Two of these, set back to back, make the pulley that runs on the smooth back of a 28.5 mm wide engine belt, so 100,000 are needed a year. The belt may not bend round less than 70 mm diameter, must be guided at both edges and pushes with up to 1,100 N. Measured from the pulley's middle plane, the sealed bearing inside, 40 mm in outside diameter, reaches 8.75 mm each way and must be held in both directions; a fixed dust shield of 36.2 mm radius stands inside the rim, and the arm behind begins at 18 mm. Stones, salt spray and 100 °C are normal.

At this number a drawn sheet pulley beats a turned one, and a half that works on both sides needs only one set of tools. I use 1.5 mm DC01, a deep-drawing steel, with a black coating.

The tread is 78 mm in diameter, and its inside clears the dust shield by 1.3 mm. Each half is 17 mm wide, 1 mm short of the arm. The flange rises to 85 mm and leans out by 5°. Two halves leave 30.4 mm between the flanges, about 1 mm free at each edge of the belt.

The hub is drawn 0.15 mm a side too small and then bored to 40 P7 for a press fit, which leaves a 1.35 mm wall. Its end turns in to 17 mm radius, so two halves trap the bearing's outer ring between their lips. Six 4 mm rivets through the flat webs join them.

CAD program (CadQuery, mm):

```python
"""Pulley half."""

from math import cos, radians, tan
import cadquery as cq

TREAD_R = 39
FLANGE_R = 42.5
PULLEY_W = 34
SHEET = 1.5
FLANGE_SLOPE = 5
HUB_LIP_R = 17
BEARING_OD = 40
BEARING_W = 17.5
BEARING_CORNER = 0.6
RIVETS = 6
RIVET_R = 29.5
RIVET_HOLE = 4.1
HUB_SEAT_R, HUB_STOCK = (BEARING_OD - 0.03) / 2, 0.15  # drawn small and bored to 40 P7
HUB_DRAWN_R, FLANGE_RISE = HUB_SEAT_R - HUB_STOCK, tan(radians(FLANGE_SLOPE))
TREAD_H = PULLEY_W / 2 - SHEET / cos(radians(FLANGE_SLOPE)) - (FLANGE_R - TREAD_R) * FLANGE_RISE
BEND = 1
HALF = [
    (HUB_LIP_R, BEARING_W / 2),
    (HUB_DRAWN_R, BEARING_W / 2),
    (HUB_DRAWN_R, 0),
    (TREAD_R, 0),
    (TREAD_R, TREAD_H),
    (FLANGE_R, TREAD_H + (FLANGE_R - TREAD_R) * FLANGE_RISE),
]
BACK = [
    (HUB_LIP_R, BEARING_W / 2 + SHEET),
    (HUB_DRAWN_R + SHEET, BEARING_W / 2 + SHEET),
    (HUB_DRAWN_R + SHEET, SHEET),
    (TREAD_R - SHEET, SHEET),
    (TREAD_R - SHEET, PULLEY_W / 2 - (FLANGE_R - TREAD_R + SHEET) * FLANGE_RISE),
    (FLANGE_R, PULLEY_W / 2),
]
# The bore takes away the inside of the lip's bend, so only its back is rounded
PULLEY_BENDS = [
    (BACK[1], BEARING_CORNER + SHEET),
    (HALF[2], BEND + SHEET),
    (BACK[2], BEND),
    (HALF[3], BEND + SHEET),
    (BACK[3], BEND),
    (HALF[4], BEND),
    (BACK[4], BEND + SHEET),
]

profile = cq.Sketch().polygon(HALF + BACK[::-1] + HALF[:1])
for (r, z), radius in PULLEY_BENDS:
    profile = profile.reset().vertices(cq.selectors.NearestToPointSelector((r, z, 0))).fillet(radius)
profile.reset()

# The tread takes an 8PK belt, 28.5 wide, with 1 mm free at each flange. The hub is the 40 mm seat of the 3203 bearing, and its lip traps the outer ring
pressing = cq.Workplane("XZ").placeSketch(profile).revolve(360, (0, 0, 0), (0, 1, 0))
seat = cq.Workplane("XY").circle(HUB_SEAT_R).extrude(BEARING_W / 2)
rivet_holes = (
    cq.Workplane("XY")
    .polarArray(RIVET_R, 0, 360, RIVETS)
    .circle(RIVET_HOLE / 2)
    .extrude(PULLEY_W, both=True)
)

result = pressing.cut(seat).cut(rivet_holes)
```
